On the back of a handheld fan's round neck, 40 mm across, one button works a tactile switch. Measured from the switch's foot, its 3.5 mm plunger ends at 9.5 mm, needs 2.5 N and moves 0.25 mm. The neck's inner face is flat there at 16.5 mm, over a 12 mm circle, with a 9.4 mm opening that widens outward by 1° per side; the neck's surface peaks at 20 mm. The button is dropped in from inside before the shell closes, and must neither fall out nor rest on the switch. A red charging lamp on the board behind it has to be seen from outside. The fan may be laid on its back without switching on. Production is 200,000 a year.

Since the lamp has to show, I mould the button in clear polycarbonate and let it be its own window.

The top is 9 mm across and ends at 19.6 mm, 0.4 mm below the neck's highest line, so a table touches the neck first. A fingertip still reaches it easily.

A flange 11.4 mm across and 1.2 mm thick stays behind the wall and overlaps the opening by 1 mm. It can't fall out, and it gives the tool a natural parting line and a hidden place for the gate.

A central stem, 2.4 mm thick at its tip, ends at 9.75 mm. That leaves 0.25 mm of free play, so the switch is never preloaded. With the switch's own 0.25 mm the full stroke is 0.5 mm.

Round the stem the button is hollow, with walls of 1.2 to 1.4 mm, so the top doesn't sink there as it cools. Over the stem it can: the stem is solid and 2.7 mm thick where it joins the 1.4 mm top, so I expect a shallow dimple in the middle. It changes neither the stroke nor the view of the lamp.

The model, in CadQuery:

```python
"""Button. Flanged key whose stem presses the switch; the charging lamp shines through it"""

import cadquery as cq

BUTTON_D = 9
BUTTON_Y = 16.5
BUTTON_TOP = 19.6
BUTTON_PLAY = 0.25
SWITCH_TOP = 9.5

r, tip, under = BUTTON_D / 2, SWITCH_TOP + BUTTON_PLAY, BUTTON_TOP - 1.4

result = (
    cq.Workplane("XZ")
    .polyline([
        (0, tip), (1.2, tip), (1.35, under), (r - 1.3, under),
        (r - 1.2, BUTTON_Y - 1.2), (r + 1.2, BUTTON_Y - 1.2), (r + 1.2, BUTTON_Y), (r, BUTTON_Y),
        (r - 0.08, BUTTON_TOP), (0, BUTTON_TOP),
    ])
    .close()
    .revolve(360, (0, 0, 0), (0, 1, 0))
    .faces(">Z")
    .edges()
    .fillet(0.8)
)
```
